In a breaker's closing toggle, a cam lifts a roller and a pair of links passes the push on to the main shaft's levers. Design the link; both of the pair are alike.
- Centre distance between the roller's pin and the levers' pin: 86 mm. Both pins are 9.9 mm across and turn in the links.
- Each link has a space 4.5 mm wide, between the parts inside the pair and the pins' ends.
- With the toggle reset, the roller's pin stands only 24.3 mm from the cam shaft's axis. Sleeves 30 mm across turn on that shaft, in the links' planes.
- The pair carries an estimated 3 kN of compression in a short circuit.
- Duty: 10,000 operations, greased, in an indoor switchroom.
- 3,000 links a year.

Each link takes half of the 3 kN, as a strut. I cut it from 4 mm S355, which leaves 0.5 mm of side play in its space. Pinned at both ends, the 18 x 4 mm section would buckle at π² x 210,000 x 96 / 86² = 27 kN, so 1.5 kN is no danger. The pins press on the eyes with 1500 / (9.9 x 4) = 38 MPa.

The eyes' outside radius is 9 mm. That leaves 4 mm of steel round each hole, and 24.3 - 15 - 9 = 0.3 mm to the cam shaft's sleeves when the toggle is reset. A 10 mm radius would foul them. The sides run straight from eye to eye.

The outline comes from the laser, which needs no tool for 3,000 a year. Both 10 mm eyes are reamed in a jig, because two links of unequal length would tilt the roller on its cam. Zinc plating finishes them.

The model, in build123d:

```python
"""Main link."""

from math import acos, atan2, cos, degrees, dist, radians, sin
from build123d import *

def polar(centre, radius, angle):
    return (centre[0] + radius * cos(radians(angle)), centre[1] + radius * sin(radians(angle)))


def heading(a, b):
    return degrees(atan2(b[1] - a[1], b[0] - a[0]))


O = (0, 0)
MAIN_LINK = 86
LINK_EYE_R = 9


def discs(diameter, *centres):
    with BuildSketch() as sketch, Locations(*(centres or [O])):
        Circle(diameter / 2)
    return sketch.sketch


def lever(*eyes):
    """Circles (u, v, radius), each joined to the next by their common tangents."""
    with BuildSketch() as sketch:
        for a, b in zip(eyes, eyes[1:]):
            way, spread = heading(a, b), degrees(acos((a[2] - b[2]) / dist(a[:2], b[:2])))
            with BuildLine():
                back = ThreePointArc(*[polar(a, a[2], way + turn) for turn in (spread, 180, -spread)])
                tip = ThreePointArc(*[polar(b, b[2], way + turn) for turn in (-spread, 0, spread)])
                Line(back @ 1, tip @ 0)
                Line(tip @ 1, back @ 0)
            make_face()
    return sketch.sketch


def profile(*shapes, less=(), within=None):
    with BuildSketch() as sketch:
        for shape in shapes:
            add(shape)
        for shape in less:
            add(shape, mode=Mode.SUBTRACT)
        if within:
            add(within, mode=Mode.INTERSECT)
    return sketch.sketch


def plate(thickness, *shapes, less=()):
    with BuildPart() as part:
        extrude(profile(*shapes, less=less), amount=thickness, dir=(0, 0, 1))
    return part.part


result = plate(4, lever((0, 0, LINK_EYE_R), (MAIN_LINK, 0, LINK_EYE_R)), less=[discs(10, O, (MAIN_LINK, 0))])
```
